Each of a drone's two battery packs rests on a metal tray with two soft pads under it. Please design the pad; we'll use 400 a year.

The pack is 204 x 140 mm and 4.2 kg, and two straps pull it down. Take the middle of its footprint as origin, X along its length and Y toward the aircraft's outer side. The tray has a window 88 mm long and 96 wide in the middle, so there is flat metal from x = 44 out to the pack's end at 102, on both sides.

In each of those strips, at x = ±70 and y = 10, a screw head stands up from the tray. It is 7.6 mm across and 2.2 high, and must never touch the pack. The pad should keep the pack from sliding and rattling, through rain, sun and frost. It may be stuck to the tray.

The screw head sets the thickness. At 5 mm the pad holds the pack 2.8 mm above it, which leaves room for the rubber to give under the straps and in a landing. A 10 mm hole lets the head through with 1.2 mm all round.

EPDM grips the pack's case and stands sun, water and cold. The outline is flat, so I have it cut from sheet by laser and need no mould or die.

Each pad is 22 mm wide and 108 long, centred on the screw line at x = ±70. That leaves 15 mm to the window's edge and 21 mm to the pack's end, so it is easy to place by hand. Lying across the pack near both ends, the two pads keep it from rocking. The pack's 41 N over two pads is only about 9 kPa, so the straps' pull will set most of the squeeze. Corners have a 4 mm radius, which makes them less likely to peel.

The part in build123d (millimetres):

```python
"""Battery pad. The origin is the middle of its underside, which lies at x = ±70, y = 0 of the pack's footprint.
POSTS (the screws) and BATTERY_Y (the pack's middle) are measured from the aircraft's middle."""

from build123d import *

def corners(x, y):
    return [(x, y), (-x, y), (-x, -y), (x, -y)]


POSTS = corners(70, 105)
BATTERY_Y = 95
BATTERY_PAD = (22, 108)
BATTERY_PAD_T = 5


def holes(d, points):
    """Round holes in the current sketch."""
    with Locations(*points):
        Circle(d / 2, mode=Mode.SUBTRACT)


with BuildPart() as pad:
    with BuildSketch():
        RectangleRounded(*BATTERY_PAD, 4)
        holes(10, [(0, POSTS[0][1] - BATTERY_Y)])
    extrude(amount=BATTERY_PAD_T)

result = pad.part
```
